- 300,000 a year, two per floor robot, one on each wheel gearbox.
- Job: closes the gear case, steadies two gear pins, and carries the axle's outer bearing and the arm's outer pivot.
- Datum: pivot axis on the case's rim; x toward the axle, z outward.
- Case outline: radius 15.5 at x 0, tangent to radius 22.2 at x 57.3. Bosses for 2.2 mm screws at (−12, 0) and (76.5, ±13.5).
- Pins: 2 mm, at x 15 and 34.5, ending at z 1.1. The second has little hold in the case.
- Motor pinion at x 0, 7.3 across, ending at z −0.5. The lid keeps it on its shaft.
- The gear on the second pin has its back at z −0.3, with a recess 5.4 across and 2 deep. A gate mark stands on it at radius 4.6.
- Axle at x 57.3 in a bronze bush 10 × 13 × 6.
- Wheel face at z 4.5, with a ring recess 18.2 across round the axle. Inside it the wheel's hub starts at z 7.5.
- Pivot bore: 8.3 mm, in a wall from z 4.5; swing 28°.
- Load: 17 N at the tyre, z 12.5. Hair is about.

A flat 2 mm lid does most of the work, and the bearings grow out of it. I injection mould it in ABS. Unlike nylon, ABS hardly swells in damp air, so the bush keeps its press fit. The pivot swings slowly through 28°, which an ABS stub can bear.

The second pin needs the most help. A 4.6 mm boss stands 2 mm down from the lid, inside the gear's recess, and holds about 2.6 mm of pin in a round hole, which also locates the lid. The first pin gets a slot along the line of centres. It takes up moulding scatter yet still bears the tooth force across it. A groove 0.6 deep clears the gear's gate mark.

The bush goes in from the inside against a shoulder, so it cannot work out toward the wheel. Its 17 mm boss ends at z 7 and enters the wheel's recess by 2.5 mm, which makes a narrow path for hair. The pivot stub is about 8 mm across and cored, to avoid a sink mark.

CAD program (FreeCAD, mm):

```python
"""Wheel arm cover."""

from math import acos, atan2, cos, degrees, hypot, radians, sin, tan

import FreeCAD as App
import Part
from FreeCAD import Vector

DRAFT = 0.6
LEAN = 5.0  # draft of the gate groove's sides
LEAD_IN = 0.4  # the second pin's boss starts this far up in the lid
SLOT_PLAY = 0.6  # locating slots are this much longer than wide, for the scatter of shrinkage
SMALL_BOSS = 5.0
COVER_CLEAR = 2.7  # holes for the 2.2 mm screws, wide because the pins locate the cover
VESTIGE = 0.6  # depth of the room that a piece leaves for its neighbour's gate
PINION, FIRST_WHEEL = (12, 0.5, 0.3), (48, 0.5, -0.3)
FIRST_PINION, SECOND_WHEEL = (13, 0.6, 0.3), (52, 0.6, -0.3)
SECOND_PINION, AXLE_WHEEL = (12, 0.8, 0.3), (45, 0.8, -0.3)
WHEEL_MESHES = [(PINION, FIRST_WHEEL), (FIRST_PINION, SECOND_WHEEL), (SECOND_PINION, AXLE_WHEEL)]


def shafts(meshes):
    """Distance of each shaft of a straight gear train from the motor's."""
    return [sum((a[0] + b[0]) * a[1] / 2 for a, b in meshes[:k]) for k in range(len(meshes) + 1)]


WHEEL_SHAFTS = shafts(WHEEL_MESHES)
CASE_H, COVER_T, CASE_MOTOR_R = 13.5, 2.0, 15.5
GEAR_GATE_R = 4.6
PIN_D = 2.0
PIN_L = 14.0
PIN_Z = 0.6
ARM_L = WHEEL_SHAFTS[-1]
PIN_SEAT_D, PIN_SEAT_H = 4.6, 2.0  # the cover's boss for the second gear's pin reaches into that gear's back
WHEEL_SEAT = 18.0
AXLE_D = 10.0
ARM_END_R = 22.2
TRUNNION_D = 8.0
BUSH_D = 13.0
BUSH_L = 6.0
ARM_SCREWS = [(-12, 0), (ARM_L + 19.2, 13.5), (ARM_L + 19.2, -13.5)]


def polar(r, angle, centre=(0, 0)):
    return Vector(centre[0] + r * cos(radians(angle)), centre[1] + r * sin(radians(angle)), 0)


def belt(*circles):
    """What a taut belt encloses that runs anticlockwise round circles (x, y, r)."""
    pairs = list(zip(circles, circles[1:] + circles[:1]))
    normals = [degrees(atan2(b[1] - a[1], b[0] - a[0]) - acos((a[2] - b[2]) / hypot(b[0] - a[0], b[1] - a[1]))) for a, b in pairs]
    edges = []
    for k, (a, b) in enumerate(pairs):
        start, sweep = normals[k - 1], (normals[k] - normals[k - 1]) % 360
        edges.append(Part.Arc(polar(a[2], start, a), polar(a[2], start + sweep / 2, a), polar(a[2], normals[k], a)).toShape())
        edges.append(Part.makeLine(polar(a[2], normals[k], a), polar(b[2], normals[k], b)))
    return Part.Face(Part.Wire(edges))


def slot(width, x):
    """Locates across its length only."""
    return belt((x - SLOT_PLAY / 2, 0, width / 2), (x + SLOT_PLAY / 2, 0, width / 2))


def drafted(d, x, z0, z1, draft=DRAFT):
    """Round boss or bore on the line of centres, of diameter d at z0 and narrower towards z1."""
    height = abs(z1 - z0)
    way = Vector(0, 0, 1 if z1 > z0 else -1)
    return Part.makeCone(d / 2, d / 2 - height * tan(radians(draft)), height, Vector(x, 0, z0), way)


def bore(d, x, z0, z1):
    return Part.makeCylinder(d / 2, z1 - z0, Vector(x, 0, z0))


ARM_CIRCLES = [(0, 0, CASE_MOTOR_R), (ARM_L, 0, ARM_END_R)]
PIN_TOP = PIN_Z + PIN_L + 0.1 - CASE_H

cover = belt(*ARM_CIRCLES).extrude(Vector(0, 0, COVER_T))
cover = cover.fuse([Part.makeCylinder((SMALL_BOSS + 0.4) / 2, COVER_T, Vector(x, y, 0)) for x, y in ARM_SCREWS]).removeSplitter()
cover = cover.cut([Part.makeCylinder(COVER_CLEAR / 2, COVER_T, Vector(x, y, 0)) for x, y in ARM_SCREWS])

# The last pin locates it in a round hole; one before that clocks it in a slot along the line of centres, which still bears the teeth's force.
clock, seat = WHEEL_SHAFTS[1:3]
cover = cover.cut(slot(PIN_D + 0.05, clock).extrude(Vector(0, 0, PIN_TOP)))
mouth = [e for e in cover.Edges if e.CenterOfMass.distanceToPoint(Vector(clock, 0, 0)) < 2 and e.BoundBox.ZMax < 0.01]
cover = cover.makeChamfer(0.3, mouth)

cover = cover.fuse(drafted(PIN_SEAT_D, seat, LEAD_IN, -PIN_SEAT_H)).removeSplitter()
cover = cover.cut(bore(PIN_D + 0.05, seat, -PIN_SEAT_H, PIN_TOP))
cover = cover.cut(drafted(PIN_D + 0.65, seat, -PIN_SEAT_H, 0.4 - PIN_SEAT_H, 45))

# the second gear's gate runs in a groove
groove = drafted(2 * GEAR_GATE_R + 3, seat, 0, VESTIGE, LEAN).cut(drafted(2 * GEAR_GATE_R - 3, seat, 0, VESTIGE, -LEAN))
cover = cover.cut(groove)

# the bush is pressed in from the inside, up to a shoulder
cover = cover.fuse(drafted(BUSH_D + 4, ARM_L, 1, BUSH_L + 1)).removeSplitter()
cover = cover.cut(bore(BUSH_D - 0.08, ARM_L, 0, BUSH_L))
cover = cover.cut(drafted(BUSH_D + 0.4, ARM_L, 0, BUSH_L / 2, 4))
cover = cover.cut(bore(AXLE_D + 1, ARM_L, 0, BUSH_L + 1))

cover = cover.fuse(drafted(TRUNNION_D + 3, 0, 1, WHEEL_SEAT - 0.3 - CASE_H)).removeSplitter()
cover = cover.fuse(drafted(TRUNNION_D + 0.1, 0, 1, 8)).removeSplitter()
cover = cover.cut(drafted(TRUNNION_D - 3, 0, 0, 6.4))

result = cover.removeSplitter()
Part.show(result)
```
